- Carries an electronics box, about 1.2 kg and 195 × 130 mm, on the left rear corner of a body shell.
- Datum: hip axis, x backward, z up. The shell's side is flat at x = 0. The next face is turned inward by 55°; the planes of the two meet at x = 54, and s runs along that face from there. The shell's own corner is rounded to 70 mm, so that face is flat only from s = 36 to 51.
- At the side it fills a 4 mm gap under a 28 mm bar centred on x = 0, with M5 screws at z = 188 and 262 and M6 at z = 218.
- From inside the shell, M4 screws come at s = 44, z = 196 and 236, and reach 4 mm in.
- The box's M3 screws reach 3 mm in at (s, z) = (122, 200), (85, 242), (160, 233) and (123, 275).
- Other screw tips poke out of the box's floor at (115, 189), (24, 191) and (67, 227).
- Two a year.

One sheet part with a single 55° fold follows both faces of the shell. The gap under the bar fixes 4 mm, and that also gives the M4 screws a full diameter of thread, so no loose nuts are needed behind the box.

5052-H32 folds without cracking at the 5 mm inside radius. The blank is cut flat, folded, tapped and anodised.

The side tab is clamped under the bar by the two M5 screws. The M6 screw is threaded into the bar from outside, and only its end stands in the tab's hole. The shelf has about half the box's area: its sloping outline encloses the box's and the shell's screws, with metal round each. Three 5.5 mm holes take the screw tips from the box's floor, so the floor lies flat.

The load is light. 12 N acting 58 mm behind the two shell screws, which stand 40 mm apart, puts about 17 N sideways on each. With half the weight, 6 N downward, that makes 18 N.

The model, in FreeCAD:

```python
"""Box bracket. Y = 0 is the shell's middle plane; the outside of its left side lies at y = -176."""

import math
import FreeCAD as App
import Part
from FreeCAD import Vector

CLEAR = {5: 5.5, 6: 6.6}
CORSET_U = 176
CORSET_BACK = 110
FACET_ANGLE = 55
FACET_L = 98
FACET_X = CORSET_BACK - FACET_L * math.cos(math.radians(FACET_ANGLE))
FACET_SCREWS = [(44, 196), (44, 236)]
PACK_T = 4
SHIM_SCREWS = [(0, 188), (0, 262)]
BIG_SCREW_Z = 218
BOX_AT, BOX_SPIN = (102, 220), 41
BOX_BRACKET_START, BOX_BRACKET_R = -14, 5
BOX_TAB = [(BOX_BRACKET_START, 182, 3), (70, 182), (70, 249), (14, 249, 5), (14, 270, 3), (BOX_BRACKET_START, 270, 3)]
BOX_SHELF = [(-10, 182), (124, 182, 10), (178, 228, 10), (128, 290, 10), (60, 249, 10), (-10, 249)]
CHASSIS_SCREWS = [(x, y) for x in (2, 52) for y in (-28, 28)]
BATTERY_AT = (-50, -20)
CLAMP_SCREW = 40
CLAMP_Y = -32
CONVERTER_AT = (-50, 28.7)
CONVERTER_SCREW = 28


def outline(corners):
    """Face in XY with lines and arcs through corners (x, y, radius)."""
    points, runs = [Vector(c[0], c[1], 0) for c in corners], []
    for k, (point, corner) in enumerate(zip(points, corners)):
        if len(corner) < 3:
            runs.append((point, None, point))
            continue
        back = (points[k - 1] - point).normalize()
        on = (points[(k + 1) % len(points)] - point).normalize()
        half = math.acos(back.dot(on)) / 2
        leg, gap = corner[2] / math.tan(half), corner[2] / math.sin(half) - corner[2]
        runs.append((point + back * leg, point + (back + on).normalize() * gap, point + on * leg))
    edges = []
    for k, (start, middle, end) in enumerate(runs):
        if middle is not None:
            edges.append(Part.Arc(start, middle, end).toShape())
        edges.append(Part.LineSegment(end, runs[(k + 1) % len(runs)][0]).toShape())
    return Part.Face(Part.Wire(edges))


def turned(point, angle):
    a = math.radians(angle)
    return point[0] * math.cos(a) - point[1] * math.sin(a), point[0] * math.sin(a) + point[1] * math.cos(a)


UPRIGHT = App.Rotation(Vector(1, 0, 0), 90)
# local x runs along the facet, local y is up, local z points out of the shell
FACET = App.Placement(Vector(FACET_X, -CORSET_U, 0), App.Rotation(Vector(0, 0, 1), FACET_ANGLE) * UPRIGHT)
SHELF_END = max(c[0] for c in BOX_SHELF)


def across(points, d, reach=300):
    """Holes along Y at points (x, z)."""
    return [Part.makeCylinder(d / 2, 2 * reach, Vector(x, -reach, z), Vector(0, 1, 0)) for x, z in points]


CLAMP_SCREWS = [(BATTERY_AT[0] + way * CLAMP_SCREW, CLAMP_Y) for way in (-1, 1)]
CONVERTER_SCREWS = [(CONVERTER_AT[0] + way * CONVERTER_SCREW, CONVERTER_AT[1]) for way in (-1, 1)]


def on_shelf(points):
    """Points of the box, in the facet's frame."""
    return [(BOX_AT[0] + turned(p, BOX_SPIN)[0], BOX_AT[1] + turned(p, BOX_SPIN)[1]) for p in points]


SHELF_SCREWS = on_shelf(CHASSIS_SCREWS)
SHELF_RELIEFS = on_shelf(CLAMP_SCREWS[1:] + CONVERTER_SCREWS)  # a relief takes a screw's tip

# bent strip, its inside against the shell
inner_end = FACET.multVec(Vector(SHELF_END, 0, 0))
outer_end = FACET.multVec(Vector(SHELF_END, 0, PACK_T))
outer_x = FACET_X + PACK_T * math.tan(math.radians(FACET_ANGLE / 2))
strip = outline([
    (BOX_BRACKET_START, -CORSET_U - PACK_T),
    (outer_x, -CORSET_U - PACK_T, BOX_BRACKET_R + PACK_T),
    (outer_end.x, outer_end.y),
    (inner_end.x, inner_end.y),
    (FACET_X, -CORSET_U, BOX_BRACKET_R),
    (BOX_BRACKET_START, -CORSET_U),
]).extrude(Vector(0, 0, 150))
strip.translate(Vector(0, 0, 150))

# outlines of the tab and the shelf
tab = outline(BOX_TAB).extrude(Vector(0, 0, 20))
tab = tab.transformed(App.Placement(Vector(0, 10 - CORSET_U, 0), UPRIGHT).toMatrix())
shelf = outline(BOX_SHELF).extrude(Vector(0, 0, 15))
shelf.translate(Vector(0, 0, -5))
shelf = shelf.transformed(FACET.toMatrix())
part = strip.common(tab.fuse(shelf)).removeSplitter()

holes = across(SHIM_SCREWS, CLEAR[5]) + across([(0, BIG_SCREW_Z)], CLEAR[6])
facet_out = FACET.Rotation.multVec(Vector(0, 0, 1))
for points, d in ((FACET_SCREWS, 4), (SHELF_SCREWS, 3), (SHELF_RELIEFS, CLEAR[5])):
    for x, y in points:
        holes.append(Part.makeCylinder(d / 2, PACK_T + 2, FACET.multVec(Vector(x, y, -1)), facet_out))

result = part.cut(holes).removeSplitter()
Part.show(result)
```
